This plate closes the gear end of an iron Roots pump housing at about 100 °C. It carries both shafts' fixed bearings and keeps gear oil from the gas. 300 a year. Datum: housing face, midway between the shafts; z outward, y up, mm.

- Shafts: x ±22, with 22 mm sleeves.
- Per shaft: gas seal 32 × 6 facing the housing, oil seal 32 × 7, bearing 35 × 10 ending at z 32.2, clamped by a retainer on M4 screws at x 0 and ±38.5, y ±16.5.
- Housing: M6 at (0, ±44) and (±44, ±38.1); 6 mm dowels at (±60.1, −22).
- Gear cover, joint at z 32: M5 at (±66, 0) and (±29.6, ±43.3).
- Both joints are gas-tight, up to 1.8 bar.
- Rubber mounts: M6 studs, 18 long, at x ±56, y −66, z 16, up to 95 N each.
- The gear case vents through a filter, 6 × 6, at (50, 6).
- Oil passing its seal must be caught, not pumped.

The shafts' spacing must grow with the housing's, so the plate is grey iron too. Legs, rim and hollows in one piece suit sand casting; the seats are then milled and bored.

Each bearing pocket has its floor at 22.2 mm, so a 10 mm bearing stands 0.2 mm proud of the 32 mm plate and the retainer really clamps it. The two seals sit back to back on a 3 mm web. A 4 mm hole leads from the room between them down to a plugged catch hole, 9 mm wide and 30 mm deep.

Slots under the bearings return oil to the sump. They start at 18 mm, just outside the oil seals, which end at 17.5. Both faces have an oval groove 1.9 mm deep, which squeezes a 2.5 mm O-ring by 24%.

Cored pockets over the shafts let cooling air in between the hot chambers and the bearings. Two M6 threads jack the plate off its dowels.

The model, in build123d:

```python
"""Gear side plate. The gear case breathes through a mist filter, which the retainer shields from the splash. z = 0 is the housing's face and y points up, so of the ways named below BACK is up, FRONT is down and DOWN is towards the housing."""

from math import cos, radians, sin, tan
from build123d import *

DOWN = (0, 0, -1)
FRONT = (0, -1, 0)
BACK = (0, 1, 0)
RIGHT = (1, 0, 0)
LEFT = (-1, 0, 0)
ABOVE, BELOW = (Align.CENTER, Align.CENTER, Align.MIN), (Align.CENTER, Align.CENTER, Align.MAX)
BOTH = (1, -1)
PITCH, CLEARANCE = {3: 0.5, 4: 0.7, 5: 0.8, 6: 1, 8: 1.25, 10: 1.5}, {3: 3.4, 4: 4.5, 5: 5.5, 6: 6.6}
TRAY_Z = 66
AXIS_Z = 152
CENTRES = 44
AXIS_X = CENTRES / 2
END_R = 54
DOWEL_SLIP_D = 6.02
SEAL_R = 35
SEAL_GROOVE = 3.2
SEAL_DEPTH = 1.9
BOLT_R = 44
SPOT_DEPTH = 2
PLATE_BOLTS = [(0, s * BOLT_R) for s in BOTH] + [(a * (AXIS_X + BOLT_R * cos(radians(60))), b * BOLT_R * sin(radians(60))) for a in BOTH for b in BOTH]
COVER_BOLTS = [(s * (AXIS_X + BOLT_R * cos(radians(a))), BOLT_R * sin(radians(a))) for s in BOTH for a in (80, 0, -80)]
PLATE_DOWELS = [(s * (AXIS_X + BOLT_R * cos(radians(30))), -BOLT_R * sin(radians(30))) for s in BOTH]
FOOT_X, FOOT_W, MOUNT_H, MOUNT_STUD = 56, 26, 20, 18
FOOT_DROP = AXIS_Z - TRAY_Z - MOUNT_H
PLATE_T = 32
PLATE_GRIP = 25
BEARING_D = 35
BEARING_W = 10
PLATE_TAP = (5, 12)
RETAINER_TAP = (4, 9)
FOOT_TAP = (6, MOUNT_STUD + 2)
PLATE_SINK_D = 11
AIR_POCKET, AIR_POCKET_AT, AIR_POCKET_FLOOR, AIR_POCKET_R = (28, 13), 15.5, 27, 4  # over each shaft
LIP_SEAL_D = 32
LIP_SEAL_W = 7
GAS_SEAL_FLOOR = 7.5
LIP_SEAL_AT = 10.5
CATCH_AT, CATCH_DROP, CATCH_DEPTH, WEEP_D = (GAS_SEAL_FLOOR + LIP_SEAL_AT) / 2, 52, 30, 4
NIP = 0.2
RETAINER_AT = PLATE_T + NIP
FIXED_AT = RETAINER_AT - BEARING_W
NECK_HOLE = 24.5
LEAD_IN = 0.5
DRAINS, DRAIN_SLOT, DRAIN_AT = [(s * AXIS_X, -16) for s in BOTH], (6, 5), LIP_SEAL_AT + LIP_SEAL_W + 0.5
PLATE_JACKS, JACK_TAP = [(s * (AXIS_X + BOLT_R * cos(radians(15))), s * BOLT_R * sin(radians(15))) for s in BOTH], (6, 12)
BREATHER_D = 4
BREATHER_SEAT = (5.99, 6.5)
CASE_VENT = (-50, 6)  # x with its sign turned, and height over the shafts: the gear case breathes into the housing's exhaust
RETAINER_SCREWS = [(x, s * 16.5) for x in (-38.5, 0, 38.5) for s in BOTH]
PLUG_THREAD = (10, 1)
DRAIN_TAP = 10
OIL_SPOT_DS = (16, 16, 25)


def facing(way, x=0, y=0, z=0):
    """A place whose own z points that way; on the plate's rim and feet its y points outward, along the plate's z."""
    across = {BACK: LEFT, RIGHT: BACK, LEFT: FRONT}.get(way, RIGHT)
    return Location(Plane((x, y, z), x_dir=across, z_dir=way))


def on_front(x, z, y=0):
    return facing(FRONT, x, y, z)


def bore(places, d, depth):
    """Flat-bottomed or through holes, sunk from each place against its z."""
    with Locations(*places):
        Cylinder(d / 2, depth, align=BELOW, mode=Mode.SUBTRACT)


def drill(places, d, depth):
    """Blind holes that end in the drill's point."""
    bore(places, d, depth)
    with Locations(*places), Locations((0, 0, -depth)):
        Cone(0, d / 2, d / 2 / tan(radians(59)), align=BELOW, mode=Mode.SUBTRACT)


def lead_in(places, d, depth=LEAD_IN):
    """A 30 degree chamfer at the mouth of each bore."""
    with Locations(*places):
        Cone(d / 2, d / 2 + depth * tan(radians(30)), depth, align=BELOW, mode=Mode.SUBTRACT)


def tap(places, d, depth, drilled=None):
    """Blind coarse threads, drilled three pitches deeper unless that depth is given."""
    drill(places, round(d - PITCH[d], 1), drilled or depth + 3 * PITCH[d])
    bore(places, d, depth)


def plate_plan():
    """The outline of a side plate at the rotors' face, with its legs as they are cast."""
    with BuildSketch() as plan:
        SlotCenterToCenter(CENTRES, 2 * END_R)
        with Locations(*[(s * FOOT_X, 0) for s in BOTH]):
            Rectangle(FOOT_W, FOOT_DROP + 3, align=(Align.CENTER, Align.MAX))
        fillet([v for v in plan.vertices() if -END_R + 0.1 < v.Y < -1], 5)
    return plan.sketch


def air_pockets(sides):
    """Cored into a side plate's rim: the cooling air in them keeps the chambers' heat from the seals and bearings."""
    with BuildPart() as pockets:
        with Locations(*[facing((0, side, 0), s * AXIS_X, side * AIR_POCKET_FLOOR, AIR_POCKET_AT) for side in sides for s in BOTH]):
            Box(*AIR_POCKET, END_R - AIR_POCKET_FLOOR + 2 * AIR_POCKET_R, align=ABOVE)
        fillet(pockets.edges(), AIR_POCKET_R)
    return pockets.part


def bearing_plate(seat_from, pocketed):
    """Closes the housing, carries the seals and two bearings, and stands on two legs; two screws in its own threads jack it off. z = 0 faces the rotors."""
    extrude(plate_plan(), PLATE_T, taper=1)
    split(bisect_by=Plane.XZ.offset(FOOT_DROP), keep=Keep.BOTTOM)
    add(air_pockets(pocketed), mode=Mode.SUBTRACT)
    shafts = [(s * AXIS_X, 0, PLATE_T) for s in BOTH]
    for d, floor in ((NECK_HOLE, 0), (LIP_SEAL_D, LIP_SEAL_AT), (BEARING_D, seat_from)):
        bore(shafts, d, PLATE_T - floor)
    for d, mouth in ((BEARING_D, PLATE_T), (LIP_SEAL_D, seat_from)):
        lead_in([(s * AXIS_X, 0, mouth) for s in BOTH], d)
    with BuildSketch(Plane.XY, Plane.XY.offset(PLATE_T - SEAL_DEPTH)) as grooves:
        SlotCenterToCenter(CENTRES, 2 * SEAL_R + SEAL_GROOVE)
        SlotCenterToCenter(CENTRES, 2 * SEAL_R - SEAL_GROOVE, mode=Mode.SUBTRACT)
    extrude(grooves.sketch, SEAL_DEPTH, mode=Mode.SUBTRACT)
    bore([(*p, PLATE_T) for p in PLATE_BOLTS], CLEARANCE[6], PLATE_T)
    bore([(*p, PLATE_T) for p in PLATE_BOLTS], PLATE_SINK_D, PLATE_T - PLATE_GRIP)
    bore([(*p, PLATE_T) for p in PLATE_DOWELS], DOWEL_SLIP_D, PLATE_T)
    bore([(*p, PLATE_T) for p in PLATE_JACKS], JACK_TAP[0], PLATE_T)
    drill([(*p, PLATE_T) for p in PLATE_JACKS], CLEARANCE[JACK_TAP[0]], PLATE_T - JACK_TAP[1])
    tap([(*p, PLATE_T) for p in COVER_BOLTS], *PLATE_TAP)
    tap([facing(FRONT, s * FOOT_X, -FOOT_DROP, PLATE_T / 2) for s in BOTH], *FOOT_TAP)


def oil_drains(z):
    """Oil thrown off by a disc on each shaft, between oil seal and bearing, runs under the bearings to the sump; the slots end short of the oil seals."""
    with BuildSketch(Plane.XY.offset(z)) as slots:
        with Locations(*DRAINS):
            SlotCenterToCenter(*DRAIN_SLOT, rotation=90)
    return slots.sketch


(size, pitch), vent = PLUG_THREAD, [(-CASE_VENT[0], CASE_VENT[1], PLATE_T)]
catches = [on_front(s * AXIS_X, CATCH_AT, -CATCH_DROP) for s in BOTH]
with BuildPart() as plate:
    bearing_plate(FIXED_AT, [1])
    gas_seals = [facing(DOWN, s * AXIS_X) for s in BOTH]
    bore(gas_seals, LIP_SEAL_D, GAS_SEAL_FLOOR)
    lead_in(gas_seals, LIP_SEAL_D)
    tap([(*p, PLATE_T) for p in RETAINER_SCREWS], *RETAINER_TAP)
    extrude(oil_drains(DRAIN_AT), PLATE_T, mode=Mode.SUBTRACT)
    bore(vent, BREATHER_D, PLATE_T)
    drill(vent, *BREATHER_SEAT)
    bore([place * Pos(0, 0, SPOT_DEPTH) for place in catches], OIL_SPOT_DS[0], SPOT_DEPTH)
    bore(catches, size, DRAIN_TAP)
    drill(catches, size - pitch, CATCH_DEPTH)
    bore(catches, WEEP_D, CATCH_DROP)

result = plate.part
```
